Design the beam that carries the rear right rotor of a folding toy quadcopter.
- Datum: rotor axis, at the underside of a 1.2 mm cover that closes the arm from below. x outward, z up.
- Pivot: 5 mm post at (−67.6, 4). The arm turns 117°.
- The body's slot leaves z 3.5 to 8.3 for root and cover together.
- Round the pivot the cover has a boss, 9.1 mm across, up to z 5.3. An O-ring under it presses the root up against the body's upper shell, at z 8.3.
- A sprung finger opposite the rotor, its crest 4.65 mm from the pivot's axis, must click at both ends.
- Open stop: a rib along the first 2.6 mm of the line from (−64.2, −5) to (−70.6, 0.6); the leads pass beyond it.
- Motor: 7 × 20 mm, axis at z 4.6, from x −29.1 to −9.1; it needs air. Its pinion, 4.3 mm across, lies from x −8.2 to −6. Two 0.7 mm leads run to the pivot.
- Crown gear: 15.5 mm across, top at z 7.7.
- Upper bush: 4 mm, flange 4.8 × 0.4 with its lower face at z 7.55.
- Load: 4 N at the rotor.
- 200,000 a year.

The load bends the arm vertically, so it is a deep channel: 10 wide, 8 deep (9.2 with its cover), with 1 mm walls. It is open below, so that an ABS moulding needs no slides and motor, gear and leads drop in.

At the body only 3.4 mm of height is left above the cover, and 2.9 mm above its boss. A full 10 × 3.4 section has just 19 mm³, and a 10 × 2.9 one 14 mm³, so the root stays solid except for the leads' way. The moment at the pivot is 4 × 67.7 = 271 N·mm. About 25 MPa at the spool is an estimate, to be tested.

The root's ring has two notches, 0.38 deep, 117° apart. A flat heel meets the stop.

The motor's seat is 6.9 mm, so the 7 mm can is clamped without glue, and slots above it let heat out. The bush presses into a 3.96 mm bore. The gear has about 0.5 mm of room around it. Two lugs, a boss in the beam and a tip beyond the pod take the cover's four screws.

CAD program (CadQuery, mm):

```python
"""Rear right arm."""

import cadquery as cq
from math import acos, cos, radians, sin, tan

WALL = 1.0
DRAFT = 1.0
PLAY = 0.1
PILOT = 1.1
BOSS = 3.4
FOLD = 117
ARM_LENGTH, ARM_OFFSET = 67.6, 4
ARM_W, ARM_H, ARM_DRAFT, COVER_T = 10, 9.2, 1.8, 1.2
ROOT_LOW, ROOT_TOP = 3.6, 8.2
RAMP_X, RAMP_RUN, STEP_X, STEP_SKEW = -46, 4, -48.8, 24
PIVOT_BORE = 5.1
RING_R = 5
SPOOL_R = 3.5
DETENT_ANGLE, DETENT_DEPTH, DETENT_FLANK, DETENT_CREST, DETENT_PRELOAD = 183, 0.35, 55, 0.7, 0.04
GLAND_ROOF = 5.3
ROOT_WEB = [(-65.4, -8), (-44.2, -8), (-44.2, 1.7), (-61.8, 1.7, 2), (-66.4, -1.2)]  # the thin root is solid but for the way of the leads
ROOT_CORES, ROOT_CORE_L, ROOT_CORE_W = [(-48.4, -3.1), (-49.6, -0.3)], 6, 1.5  # where it deepens, it runs out in two ribs
POD_R, POD_TOP, CAP_R, CAP_Z, CONE_Z = 9.3, 9.45, 7.7, 9.9, 10.3
TIP_R, TIP_H, TIP_SLOPE = 6.3, 6, 10
LUGS = [(-8.6, 5.8), (-8.6, -5.8)]
MID_SCREW, TIP_SCREW, SUNK = (-41, 0), (10.2, 0), 1.2
TOP_VENTS, TOP_VENT_Y, TOP_VENT_W = [(-21.8, 3.8), (-16.3, 3.8), (-11.6, 2.6)], 2.6, 1.5
MOTOR_D = 7
MOTOR_L = 20
MOTOR_X, MOTOR_Z = -9.1, ARM_H / 2
SADDLES = (-13.7, -26)
CROWN_ROOT = MOTOR_Z + 2.3
BUSH_L = 1.6
BUSH_WALL = 0.75
BUSH_FLANGE_T = 0.4
UPPER_BUSH = 7.55
JOURNAL_D = 2.5
UPPER_BUSH_D = JOURNAL_D + 2 * BUSH_WALL
PRESS = 0.04
PUSH_FIT = 0.1
HUB_WELL = 2.7

XY, YZ, XZ = (cq.Plane.named(name) for name in ("XY", "YZ", "XZ"))


def oblong(x, y, w, h, r=0):
    return [(x + sx * w / 2, y + sy * h / 2, r) for sx, sy in ((-1, -1), (1, -1), (1, 1), (-1, 1))]


def mitred(before, here, after, inset):
    """The corner of two lines after both have moved to their left by inset."""
    a, b = ((cq.Vector(*q[:2]) - cq.Vector(*p[:2])).normalized() for p, q in ((before, here), (here, after)))
    return cq.Vector(*here[:2]) + cq.Vector(-a.y - b.y, a.x + b.x) * (inset / (1 + a.dot(b))), a, b


def outline(corners, z=0, inset=0, plane=XY):
    """A closed wire through corners (x, y, radius), listed anticlockwise, moved inward by inset."""
    turns = []
    for before, here, after in zip([corners[-1], *corners], corners, [*corners[1:], corners[0]]):
        p, a, b = mitred(before, here, after, inset)
        if len(here) > 2 and here[2]:
            r, half = max(here[2] - inset * (1 if a.cross(b).z > 0 else -1), 0.2), acos(a.dot(b)) / 2
            turns.append((p - a * (r * tan(half)), p + (b - a).normalized() * (r * (1 / cos(half) - 1)), p + b * (r * tan(half))))
        else:
            turns.append((p,))
    wire = cq.Workplane(plane).workplane(offset=z).moveTo(turns[0][0].x, turns[0][0].y)
    for turn, following in zip(turns, [*turns[1:], turns[0]]):
        if len(turn) == 3:
            wire = wire.threePointArc(turn[1], turn[2])
        wire = wire.lineTo(following[0].x, following[0].y)
    return wire.close()


def prism(corners, z0, z1, inset=0, draft=DRAFT, plane=XY):
    """The outline drawn from z0 to z1, narrowing by the draft."""
    base = outline(corners, z0, inset, plane)
    if draft:
        end = outline(corners, z1, inset + abs(z1 - z0) * tan(radians(draft)), plane)
        return cq.Solid.makeLoft([base.val(), end.val()], True)
    return base.extrude(z1 - z0).val()


def rib(x, y, w, h, z0, z1, draft=DRAFT / 2):
    return prism(oblong(x, y, w, h), z0, z1, draft=draft)


def slot(x, y, w, h, z0, z1, draft=0):
    return prism(oblong(x, y, w, h, min(w, h) * 0.48), z0, z1, draft=draft)


def peg(at, d, z0, z1, draft=DRAFT / 2, plane=XY):
    """A boss, pin or cored hole: d across at z0, narrowing toward z1 by the draft."""
    base = cq.Plane(origin=plane.toWorldCoords((*at, z0)), xDir=plane.xDir, normal=plane.zDir * (1 if z1 > z0 else -1))
    h = abs(z1 - z0)
    solid = cq.Solid.makeCone(d / 2, d / 2 - h * tan(radians(draft)), h) if draft else cq.Solid.makeCylinder(d / 2, h)
    return solid.moved(cq.Location(base))


def pilot(at, d, z0, z1):
    """A screw's cored hole with its lead-in."""
    lead = 0.2
    return [peg(at, d, z0, z1, 0), peg(at, d + 0.4, z0, z0 + lead * 1.2, 45)]


def turned(profile):
    """The profile (r, z, radius) revolved about the vertical axis."""
    return outline(profile, plane=XZ).revolve(360, (0, 0, 0), (0, 1, 0)).val()


def group(*solids):
    """Several solids on one workplane, to be joined or cut together."""
    return cq.Workplane("XY").add(list(solids))


PIVOT = (-ARM_LENGTH, -ARM_OFFSET)
SKEW = cq.Plane(
    origin=(0, 0, 0),
    xDir=(cos(radians(STEP_SKEW)), sin(radians(STEP_SKEW)), 0),
    normal=(sin(radians(STEP_SKEW)), -cos(radians(STEP_SKEW)), 0),
)


def at_pivot(a, b, r=0):
    return (PIVOT[0] + a, PIVOT[1] + b, r)


HEEL = [at_pivot(3.4, ARM_OFFSET + ARM_W / 2, 3), at_pivot(-3, 3.4)]
BEAM = [(-6.3, -6.3), (-6.3, 6.3), (-11, ARM_W / 2, 6), *HEEL, at_pivot(2.7, -3.6),
        at_pivot(6.4, ARM_OFFSET - ARM_W / 2, 6), (-11, -ARM_W / 2, 6)]
BEAM_ROOM = [(MOTOR_X, -4), (MOTOR_X, 4), at_pivot(3.7, 8), at_pivot(0.9, 5.6), at_pivot(-0.5, 7.3), at_pivot(-7, 5), at_pivot(-7, -7), at_pivot(3, -7),
             at_pivot(2.6, -2.3), at_pivot(6.1, 0)]
POD_TIP = [(4.1, -8.2), (20.2, 0, TIP_R), (4.1, 8.2)]


def under_ramp(lift):
    """All that lies below the cover's face at that height; toward the root it climbs a skewed ramp."""
    x = (RAMP_X + lift / 2) * cos(radians(STEP_SKEW))
    return prism([(-110, -40), (50, -40), (50, lift), (x, lift), (x - RAMP_RUN, lift + ROOT_LOW), (-110, lift + ROOT_LOW)], -70, 70, draft=0, plane=SKEW)


def over_step(drop):
    """All that lies above the root, whose top is a step lower than the beam's."""
    x = (STEP_X + drop / 2) * cos(radians(STEP_SKEW))
    return prism([(-110, ROOT_TOP - drop), (x - 1, ROOT_TOP - drop), (x + 1, ROOT_TOP - drop + 2), (-110, ROOT_TOP - drop + 2)], -70, 70, draft=0, plane=SKEW)


def cover_screws():
    """Each screw's place, and how deep its head's seat lies in the cover."""
    return {at: 0 for at in [*LUGS, TIP_SCREW]} | {MID_SCREW: SUNK}


def motor_room():
    return peg((0, MOTOR_Z), MOTOR_D - PUSH_FIT, MOTOR_X - MOTOR_L, MOTOR_X, 0, YZ)


def ring_radius(notched):
    """The notched ring is the one further from the finger's root: the cover's at the front, the arm's at the rear."""
    return RING_R if notched else RING_R - DETENT_DEPTH - PLAY


def gland_boss(grow=0):
    """The cover's boss over the O-ring's gland, on which the arm's spool stands."""
    return peg(PIVOT, 2 * (ring_radius(False) + grow), ROOT_LOW + COVER_T / 2, GLAND_ROOF, 0)


def detent_flank(r):
    """Half the width of the finger's ridge at radius r."""
    return DETENT_CREST / 2 + (r - RING_R + DETENT_DEPTH) / tan(radians(DETENT_FLANK))


def detent_notches():
    """Each is a little narrower than the ridge, which therefore bears on both flanks and stays bent."""
    side = [(r, detent_flank(r - DETENT_PRELOAD)) for r in (RING_R - DETENT_DEPTH - 0.03, RING_R + 0.7)]
    notch = prism([*[(r, -w) for r, w in side], *side[::-1]], ROOT_LOW - 1, ARM_H, draft=0)
    return [notch.moved(cq.Location((*PIVOT, 0), (0, 0, 1), DETENT_ANGLE + turn)) for turn in (0, FOLD)]


def pod_bore(z):
    """The radius of the gear room's wall at height z."""
    return POD_R - WALL + 0.05 - 0.1 * z / (ARM_H - WALL)


def arm_body():
    """A channel, open below, from the pivot's spool to the gear pod; a rear pod has a tip for one more screw."""
    roof = ARM_H - WALL
    room = (
        cq.Workplane(obj=prism(BEAM_ROOM, 0, roof, -0.05, ARM_DRAFT))
        .cut(over_step(WALL))
        .union(turned([(0, 0), (pod_bore(0), 0), (pod_bore(roof), roof), (CAP_R - 1.1, roof), (CAP_R - 1.5, CAP_Z - WALL), (HUB_WELL + WALL, CAP_Z - WALL),
                       (HUB_WELL + 0.6, UPPER_BUSH + BUSH_FLANGE_T), (0, UPPER_BUSH + BUSH_FLANGE_T)]))
        .union(prism([(-2.6, 0), (2.6, 0), (2.5, CROWN_ROOT + 0.2), (-2.5, CROWN_ROOT + 0.2)], MOTOR_X - 0.5, -7, draft=0, plane=YZ))  # way of the pinion
        .cut(group(peg(PIVOT, 2 * SPOOL_R + 0.1, ARM_H, -1), peg(MID_SCREW, BOSS, ARM_H, COVER_T + SUNK),
                   rib(MOTOR_X - MOTOR_L - 0.55, 0, 1, 10, ARM_H, MOTOR_Z + 1.6), *[rib(x, 0, 1, 10, ARM_H, MOTOR_Z) for x in SADDLES]))
        .cut(group(prism(ROOT_WEB, ARM_H, -1).cut(*[rib(x + ROOT_CORE_L / 2, y, ROOT_CORE_L, ROOT_CORE_W, -2, ARM_H + 1) for x, y in ROOT_CORES])))
    )

    lean = (ARM_H - WALL) * tan(radians(ARM_DRAFT))
    beam = cq.Solid.makeLoft([outline(BEAM, 0, -0.03).val(), outline(BEAM, ARM_H - 0.3, lean).val(), outline(BEAM, ARM_H, lean + 0.3).val()], True)
    return (
        cq.Workplane(obj=beam)
        .union(peg(PIVOT, 2 * ring_radius(True), 0, ROOT_TOP, 0))
        .cut(over_step(0))
        .union(peg(PIVOT, 2 * SPOOL_R + 0.6, ROOT_TOP - 0.5, ROOT_TOP + PLAY, 0))  # thrust collar, which the O-ring holds against the upper shell
        .union(turned([(0, 0), (POD_R + 0.05, 0), (POD_R - 0.1, POD_TOP - 0.3), (POD_R - 0.4, POD_TOP), (CAP_R, POD_TOP), (CAP_R - 0.5, CAP_Z), (HUB_WELL + 0.6, CONE_Z),
                       (HUB_WELL + 0.1, CONE_Z), (HUB_WELL, UPPER_BUSH + BUSH_L), (0, UPPER_BUSH + BUSH_L)]))
        .union(group(*[peg(at, BOSS, 0, TIP_H) for at in LUGS], prism(POD_TIP, COVER_T, TIP_H, draft=TIP_SLOPE)))
        .cut(group(*room.vals(), under_ramp(COVER_T), gland_boss(PLAY)))
        .cut(motor_room())
        .cut(group(*[slot(x, y, length, TOP_VENT_W, roof - 0.5, ARM_H + 1) for x, length in TOP_VENTS for y in (-TOP_VENT_Y, TOP_VENT_Y)]))
        .cut(group(peg((0, 0), UPPER_BUSH_D - PRESS, 7, CONE_Z, 0),
                   peg((0, 0), UPPER_BUSH_D + 0.4, UPPER_BUSH + BUSH_FLANGE_T, UPPER_BUSH + BUSH_FLANGE_T + 0.3, 45),
                   peg((-5.5, 0), 1.2, roof, CONE_Z + 1, 0)))  # bush seat and grease hole
        .cut(group(peg(PIVOT, PIVOT_BORE, 0, ARM_H, 0), *detent_notches()))
        .cut(group(*[h for at, seat in cover_screws().items() for h in pilot(at, PILOT, seat + COVER_T, seat + TIP_H - WALL)]))
    )


result = arm_body().mirror("XZ")
```
